The bed of our printer is pulled by a belt along a 40 wide, 20 high aluminium rail. You're designing the mount for its motor at the rear.

Datum is the centre of the rail's end face. The belt runs on the rail's vertical mid-plane, and the motor's axis must be level, across the rail, 30 mm behind the datum and 7.5 above it. The rail's left side has a slot at mid-height for M4 slot nuts. A deck lies directly under the rail and ends 25 mm ahead of the datum. The belt is 6 wide; its upper run passes over the rail, its lower one through the hollow in the rail's middle, 1.1 above the datum. The bed's wheels run along both sides of the rail and come to 43 mm ahead of the datum.

The motor is 42.3 square and 34 long, with a 22 mm pilot, four M3 threads on a 31 square and a shaft 24 long. Its pulley is 16 long; the teeth's middle is 4.5 from one end. The belt pulls forward with 44 N at the peak. The motor may stick out to the left. Indoors, 3,000 a year.

A flat plate on the rail's side would put the motor's face 22 mm from the belt, and the 24 mm shaft would end inside the pulley's teeth. So the plate is folded into a step: along the rail, inward behind its end, then back again. That brings the belt to 9 mm from the motor's face, which also shortens the lever on the motor's bearing.

It is 2 mm DC01, laser-cut, folded twice and powder-coated. The cross web stands 1.6 mm behind the rail's end. The belt pulls 21 mm from the side panel's middle, so the web sees 44 x 21 / (42.3 x 2² / 6) = 33 MPa.

Two M4 screws hold the side panel, 10 and 30 mm ahead of the rail's end. Over the deck the panel stays 0.5 mm clear of it; behind the deck it grows to the motor's full height of 42.3 mm. The motor's panel has a 22.3 mm pilot hole, which centres the motor, and four 3.4 mm screw holes.

The part in CadQuery (millimetres):

```python
"""Y motor plate. Screwed to the rail's side and stepped in behind its end, so that the belt pulls close to the motor's bearing.

x runs to the right, y to the rear and z up from the motor's axis. The datum, the centre of the rail's end face, lies at (0, 160, -7.5).
"""

import cadquery as cq

SIDES = (-1, 1)
CLEAR = {2: 2.4, 3: 3.4, 4: 4.5, 5: 5.5}
THIN, LIGHT, MEDIUM, PLATE, HEAVY = 1.2, 1.5, 2, 2.5, 3
BEND_R = {THIN: 1.2, LIGHT: 1.5, MEDIUM: 1.6, PLATE: 2, HEAVY: 2.5}
MODULE = 20
HALF = MODULE / 2
DECK = 46
BASE_REAR = 135
MOTOR_S = 42.3
MOTOR_PITCH = 31
MOTOR_PILOT = 22
MOTOR_HOLES = [(a * MOTOR_PITCH / 2, b * MOTOR_PITCH / 2) for a in SIDES for b in SIDES]
PILOT_HOLE = MOTOR_PILOT + 0.3
RAIL_Z = DECK + HALF
RAIL_REAR = 160
Y_BELT_Z = 63.5
Y_MOTOR_X, Y_MOTOR_Y, Y_PLATE_SCREWS = -9, 190, (130, 150)

t, s, side = MEDIUM, MOTOR_S / 2, -MODULE - MEDIUM
r = BEND_R[t] + t
tail, deck, web = Y_PLATE_SCREWS[0] - 7, DECK + 0.5 - Y_BELT_Z, RAIL_REAR + BEND_R[t]
face, end = Y_MOTOR_X + t, Y_MOTOR_Y + s

# The outline seen from the side
outline = (
    cq.Workplane("YZ", origin=(side, 0, 0))
    .polyline([
        (tail, deck),
        (BASE_REAR + 2, deck),
        (BASE_REAR + 10, -s),
        (end, -s),
        (end, s),
        (BASE_REAR + 10, s),
        (tail, deck + 19),
    ])
    .close()
    .extrude(face - side)
    .edges("|X and (not <Y)").fillet(4)
    .edges("|X and <Y").fillet(2)
)

# The bent sheet seen from above, trimmed to the outline and drilled
plate = (
    cq.Workplane("XY")
    .moveTo(side, tail)
    .lineTo(side, RAIL_REAR)
    .tangentArcPoint((side + r, web + t), relative=False)
    .lineTo(face - r, web + t)
    .tangentArcPoint((Y_MOTOR_X, web + r), relative=False)
    .lineTo(Y_MOTOR_X, end)
    .lineTo(face, end)
    .lineTo(face, web + r)
    .tangentArcPoint((face - r, web), relative=False)
    .lineTo(side + r, web)
    .tangentArcPoint((side + t, RAIL_REAR), relative=False)
    .lineTo(side + t, tail)
    .close()
    .extrude(s, both=True)
    .intersect(outline)
    .copyWorkplane(cq.Workplane("YZ", origin=(face, 0, 0)))
    .pushPoints([(y, RAIL_Z - Y_BELT_Z) for y in Y_PLATE_SCREWS])
    .hole(CLEAR[4])
    .pushPoints([(Y_MOTOR_Y, 0)])
    .hole(PILOT_HOLE)
    .pushPoints([(Y_MOTOR_Y + a, b) for a, b in MOTOR_HOLES])
    .hole(CLEAR[3])
)

result = plate
```
